The back wall of a walk-behind glass lifter's body closes the battery bay and ties the lifting column's side braces together. 150 a year, used outdoors.

Datum: centreline, heights above ground.
- Body 600 mm wide. The wall's front face is upright from the floor plate's underside at 59 mm to 190 mm, then leans back 14°.
- The hood's top is at 727 mm, with 45 × 45 mm chamfers at both sides.
- Above 437 mm the column passes through; it is 126 mm wide.
- A brace stands on each side of the column, from 63 to 190 mm off centre. Measured up the slope from the 190 mm line, its outer edge runs from 660 mm at the outside to 745 mm at the column. The wall closes its back.
- A pane held to one side puts about 3.5 kN m of sideways moment into the braces.

The wall has to be skirt, back panel and brace closure at once. One 6 mm plate does all three, laser-cut with a single 14° bend at the 190 mm line, inside radius 10 mm.

A slot 126.4 mm wide, open at the top, lets the plate straddle the column with 0.2 mm a side for welding. It starts at 437 mm; below that the plate runs unbroken across the full 600 mm. Beside the slot two horns rise past the hood to follow the braces' edges, so no separate closing plates are needed. The outer top corners are cut to the hood's chamfer.

The load is small for this section. 3.5 kN m across braces 253 mm apart, middle to middle, is 13.8 kN a side. Over a horn of 127 × 6 mm that is 18 MPa, so mild steel S235 is enough. The plate is painted with the welded chassis.

The part in build123d (millimetres):

```python
"""Bulkhead. The leaning back wall; its two horns close the column braces.

Drawn with the leaning part flat: X across from the centreline, Y up the slope from the 190 mm line, Z forward from its back face.
"""

import math
from typing import NamedTuple
from build123d import *

HALF_W = 300
RAIL_Z = 65
FLOOR_T = 6
KNEE_Z = 190
LEAN = 14
BULKHEAD_T = 6
HOOD_Z = 727
CHAMFER = 45
COLUMN_Y = 51
COLUMN_T = 12
COLUMN_OUT = COLUMN_Y + COLUMN_T
TAIL_LOW = 437
BRACE_Y = 190
BRACE_KNEE = 660
BRACE_TOP = 745


class Lobe(NamedTuple):
    """A circle that an outline wraps round."""
    x: float
    y: float
    r: float


def polar(r, degrees):
    return r * math.cos(math.radians(degrees)), r * math.sin(math.radians(degrees))


def heading(a, b):
    return math.degrees(math.atan2(b[1] - a[1], b[0] - a[0]))


def shifted(a, b):
    return a[0] + b[0], a[1] + b[1]


def both_sides(*right):
    """An outline that is symmetric about x = 0, from its right half."""
    return [*right, *[Lobe(-c[0], *c[1:]) if isinstance(c, Lobe) else (-c[0], *c[1:]) for c in reversed(right) if c[0]]]


def outline(*points):
    """A face through sharp corners (x, y), rounded corners (x, y, r) and lobes."""
    if sum(a[0] * b[1] - b[0] * a[1] for a, b in zip(points, points[1:] + points[:1])) < 0:
        points = points[::-1]
    runs = []
    for a, b in zip(points, points[1:] + points[:1]):
        ra, rb = (c.r if isinstance(c, Lobe) else 0 for c in (a, b))
        angle = heading(a, b) + math.degrees(math.asin((ra - rb) / math.dist(a[:2], b[:2])))
        runs.append([Vector(*shifted(a, polar(ra, angle - 90))), Vector(*shifted(b, polar(rb, angle - 90))), Vector(*polar(1, angle))])
    for k, c in enumerate(points):
        if len(c) == 3 and not isinstance(c, Lobe):
            setback = c[2] * math.tan(math.radians(runs[k - 1][2].get_angle(runs[k][2])) / 2)
            runs[k - 1][1] -= runs[k - 1][2] * setback
            runs[k][0] += runs[k][2] * setback
    edges = []
    for k, (start, end, _) in enumerate(runs):
        if (start - runs[k - 1][1]).length > 1e-6:
            edges.append(Edge.make_tangent_arc(runs[k - 1][1], runs[k - 1][2], start))
        edges.append(Edge.make_line(start, end))
    return Face(Wire(edges))


def fold(plane, a, b, angle, t, r):
    """Bends sheet along a-b and gives the flange's plane: x runs from a to b, y out along the flange, which lies to the left."""
    root = plane.location * Pos(*a) * Rot(0, 0, heading(a, b))
    centre, length = t + r if angle > 0 else -r, math.dist(a, b)
    hinge = Plane(root * Pos(0, 0, centre))
    section = root * Plane.XZ.location * outline((0, 0), (length, 0), (length, t), (0, t))
    revolve(section, Axis(hinge.origin, hinge.x_dir * math.copysign(1, angle)), abs(angle))
    return Plane(root * Pos(0, 0, centre) * Rot(angle, 0, 0) * Pos(0, 0, -centre))


def flange(plane, t, *points):
    extrude(plane.location * outline(*points), t, dir=plane.z_dir)


def setback(angle, outer_r):
    return outer_r * math.tan(math.radians(abs(angle)) / 2)


def up_slope(z):
    return (z - KNEE_Z) / math.cos(math.radians(LEAN))


radius, top = 10, up_slope(HOOD_Z)
start = setback(LEAN, radius + BULKHEAD_T)
with BuildPart() as part:
    with BuildSketch():
        add(outline(*both_sides((HALF_W, start), (HALF_W, up_slope(HOOD_Z - CHAMFER)), (HALF_W - CHAMFER, top), (BRACE_Y, top), (BRACE_Y, BRACE_KNEE),
                                (COLUMN_OUT + 0.2, BRACE_TOP), (COLUMN_OUT + 0.2, up_slope(TAIL_LOW)))))
    extrude(amount=BULKHEAD_T)
    skirt = fold(Plane.XY, (HALF_W, start), (-HALF_W, start), -LEAN, BULKHEAD_T, radius)
    drop = KNEE_Z - RAIL_Z + FLOOR_T - start
    flange(skirt, BULKHEAD_T, (0, 0), (2 * HALF_W, 0), (2 * HALF_W, drop), (0, drop))

result = part.part
```
